Heights are from the hub's underside.

- One person turns this wheel to open and shut a slurry valve.
- Needed: 26 N·m with at most 250 N at the rim. It must survive 40 N·m on a jam.
- Shaft: 36 mm, with a shoulder at height 0 and a seat 21 mm long. An 8 mm wide key stands 3 mm out of it. Two thin nuts, 46 mm across flats, clamp the hub from above.
- Below: a fixed housing 71 mm across, 1 mm under the hub, on a plate 45 mm down.
- Neighbouring pipes leave 350 mm across.
- Gloved, wet hands; outdoors.
- 600 a year.

A rim gripped 130 mm from the axis needs 26/0.13 = 200 N, so the wheel is 282 mm across. At 220 mm it would need about 260 N, over the limit.

Five spokes join rim and hub. They are oval, 20 × 14 mm, with the long side in the direction of turning. Even if one spoke took all 40 N·m it would see about 73 MPa, which ductile iron carries easily. The spokes rise outward and lift the rim's middle to 26 mm, leaving 62 mm for fingers between rim and plate.

The rim is 22 × 18 mm with rounded edges. A shallow flute underneath and 35 finger hollows round its lower edge help wet gloves.

The hub is 22 mm high, so the nuts clamp it and not the shaft's end. Its keyway is 3.3 mm deep, 0.3 mm clear of the key.

The wheel is sand cast. The parting runs round the middle of the rim and follows the middle of the spokes down to the hub, 17.5 mm lower, which suits the oval and rounded sections. The hub is cast solid, then faced, bored and broached.

CAD program (CadQuery, mm):

```python
"""Handwheel."""

import math
import cadquery as cq

BLEND = 2
STOCK = 2.5
HUB_BORE = 36
KEY_W = 8
KEY_IN_HUB = 3.3
WHEEL_D, RIM_W, RIM_H, RIM_R, RIM_Z = 282, 22, 18, 8, 26
HUB_D, HUB_H = 56, 22
SPOKES, SPOKE_W, SPOKE_H, SPOKE_Z, SPOKE_KNEES, SPOKE_BEND = 5, 20, 14, 8.5, (44, 110), 30
GRIPS, GRIP_R, GRIP_DEPTH = 35, 20, 1.2
FLUTE_R, FLUTE_DEPTH = 6, 2


def wheel_casting():
    """The handwheel as cast, with a solid hub and stock on both its faces."""
    rim = (WHEEL_D - RIM_W) / 2

    # each knee of the spoke is an arc, tangent to the straights beside it
    slope = math.atan2(RIM_Z - SPOKE_Z, SPOKE_KNEES[1] - SPOKE_KNEES[0])
    t = SPOKE_BEND * math.tan(slope / 2)
    dx, dz = t * math.cos(slope), t * math.sin(slope)
    path = (
        cq.Workplane("XZ")
        .moveTo(HUB_BORE / 2, SPOKE_Z)
        .lineTo(SPOKE_KNEES[0] - t, SPOKE_Z)
        .tangentArcPoint((SPOKE_KNEES[0] + dx, SPOKE_Z + dz), relative=False)
        .lineTo(SPOKE_KNEES[1] - dx, RIM_Z - dz)
        .tangentArcPoint((SPOKE_KNEES[1] + t, RIM_Z), relative=False)
        .lineTo(rim, RIM_Z)
        .wire()
    )
    spoke = (
        cq.Workplane("YZ", origin=(HUB_BORE / 2, 0, SPOKE_Z))
        .ellipse(SPOKE_W / 2, SPOKE_H / 2)
        .sweep(path, transition="transformed")
    )

    rim_section = cq.Sketch().rect(RIM_W, RIM_H).vertices().fillet(RIM_R)
    wheel = (
        cq.Workplane("XZ")
        .placeSketch(rim_section.moved(cq.Location((rim, RIM_Z, 0))))
        .revolve(360, (0, 0), (0, 1))
    )
    hub = (
        cq.Workplane("XZ")
        .moveTo(HUB_D / 2 - 1, -STOCK)
        .threePointArc((HUB_D / 2, SPOKE_Z), (HUB_D / 2 - 2, HUB_H + STOCK))
        .lineTo(0, HUB_H + STOCK)
        .lineTo(0, -STOCK)
        .close()
        .revolve(360, (0, 0), (0, 1))
    )
    wheel = wheel.union(hub)
    for i in range(SPOKES):
        wheel = wheel.union(spoke.rotate((0, 0, 0), (0, 0, 1), i * 360 / SPOKES))

    def is_root(edge):
        c = edge.Center()
        return not HUB_D / 2 + 1 < math.hypot(c.x, c.y) < rim - RIM_W / 2 - 0.1

    wheel = wheel.edges("%BSPLINE").filter(is_root).fillet(BLEND + 1)

    # a flute under the rim, and finger grips round its lower outer edge
    flute = (
        cq.Workplane("XZ")
        .moveTo(rim, RIM_Z - RIM_H / 2 + FLUTE_DEPTH - FLUTE_R)
        .circle(FLUTE_R)
        .revolve(360, (0, 0), (0, 1))
    )
    reach = (RIM_R + GRIP_R - GRIP_DEPTH) / math.sqrt(2)
    grips = (
        cq.Workplane("XY", origin=(0, 0, RIM_Z - RIM_H / 2 + RIM_R - reach))
        .polarArray(WHEEL_D / 2 - RIM_R + reach, 180 / GRIPS, 360, GRIPS)
        .sphere(GRIP_R, combine=False)
    )
    return wheel.cut(flute).cut(grips)


wheel = wheel_casting()
for z in (HUB_H, -2 * STOCK):
    wheel = wheel.cut(
        cq.Workplane("XY", origin=(0, 0, z)).circle(HUB_D / 2 + 4).extrude(2 * STOCK)
    )
bore = cq.Workplane("XY").circle(HUB_BORE / 2).extrude(HUB_H)
keyway = cq.Workplane("XY").box(
    HUB_BORE / 2 + KEY_IN_HUB, KEY_W, HUB_H, centered=(False, True, False)
)

result = wheel.cut(bore).cut(keyway)
```
